Design the lid that closes the top of a delivery robot's base, in the gap under its cabinet.

Datum: centre of the base, at the upper edge of its painted skirt.

- The skirt's outline is 724 × 460 with 46 mm corners. The lid should carry it on.
- Four M4 standoffs at (±200, ±120) end 5.5 mm above the datum.
- These pass up through the lid: cabinet posts, 24 diameter, at (±290, ±100); scanner heads, 42 diameter, at (−307, −179) and (307, 179); a cable sleeve, 40 diameter, at the centre. The sleeve has a 46 mm collar whose top is 5 mm up.
- The scanners look out just above, so nothing may stand higher than 12 mm, apart from screw heads.
- It carries no load, sheds spilt liquid, and is wiped with disinfectant. Rooms vary by 20 °C.
- 150 a year; no budget for a large mould.

A shallow lid of 724 × 460 mm at 150 a year suits vacuum forming: one simple form, where an injection mould of that size can't be paid for. The sheet is 3 mm white ABS, of which forming leaves 2.9.

The lid is 7.9 mm high, so its underside rests on the standoffs and its top stays below the scanners' view. The rim follows the skirt's outline and stands 0.5 mm above it. Walls have 3 degrees of draft to leave the form, and the upper edge is rounded by 7.5 mm, which also sheds liquid.

After trimming, the openings are drilled in a jig, the large ones with hole saws: 26 mm for the posts, 44 for the scanners, 41 for the sleeve. The sleeve's collar is wider than its hole and stays beneath.

The lid's top is flat, and gaps of 1 mm round the posts and scanners and 0.5 mm round the sleeve, if left open, would lead spilt liquid into the base. So each post, each scanner head and the sleeve gets an O-ring of 3 mm cord, stretched on and pushed down against the lid before the cabinet is set on its posts. Bores of 23 mm for the posts, 40 for the scanners and 38 for the sleeve are 1 to 2 mm undersize, so that the rings grip. They are of EPDM rubber, which withstands disinfectant. The rings end 0.5 + 7.9 + 3 = 11.4 mm above the datum, within the 12 allowed.

The M4 screws get 5 mm holes. ABS grows by about 0.09 mm per metre and degree, so over 233 mm from the centre and 20 °C a hole moves 0.42 mm. The play is 0.5.

The model, in CadQuery:

```python
"""Base cover. Its origin is at the centre of its lower rim, 0.5 above the skirt's upper edge."""

import math
import cadquery as cq

BOTH = (-1, 1)


def four(x, y):
    return [(i * x, j * y) for i in BOTH for j in BOTH]


FORMED_HOLE = 5  # for M4 through a formed cover, which grows with warmth
COVER_T = 2.9
FORM_DRAFT = 3
BASE_L, BASE_W, BASE_R = 724, 460, 46
COVER_H = 5 + COVER_T
COVER_EDGE = 7.5
LIDAR_XY = (-307, -179)
LIDAR_D = 42
POST_D = 24
POSTS = four(290, 100)
SLEEVE_D = 40
COVER_SCREWS = four(200, 120)

LIDARS = [(i * LIDAR_XY[0], i * LIDAR_XY[1]) for i in (1, -1)]


def cover_form(wall=0, below=0):
    """The base cover's outside, or with wall the room under it, carried on below the rim."""
    inset = wall - below * math.tan(math.radians(FORM_DRAFT))
    outline = (
        cq.Sketch()
        .rect(BASE_L - 2 * inset, BASE_W - 2 * inset)
        .vertices()
        .fillet(BASE_R - inset)
    )
    return (
        cq.Workplane("XY", origin=(0, 0, -below))
        .placeSketch(outline)
        .extrude(COVER_H - wall + below, taper=FORM_DRAFT)
        .faces(">Z")
        .edges()
        .fillet(COVER_EDGE - wall)
    )


# O-rings of 3 mm cord, on the posts, scanners and sleeve, close the gaps in these holes
COVER_HOLES = [(POSTS, POST_D + 2), (LIDARS, LIDAR_D + 2), ([(0, 0)], SLEEVE_D + 1), (COVER_SCREWS, FORMED_HOLE)]

cover = cover_form().cut(cover_form(COVER_T, 1))
for points, d in COVER_HOLES:
    cover = cover.faces(">Z").workplane(origin=(0, 0, COVER_H)).pushPoints(points).hole(d)

result = cover
```
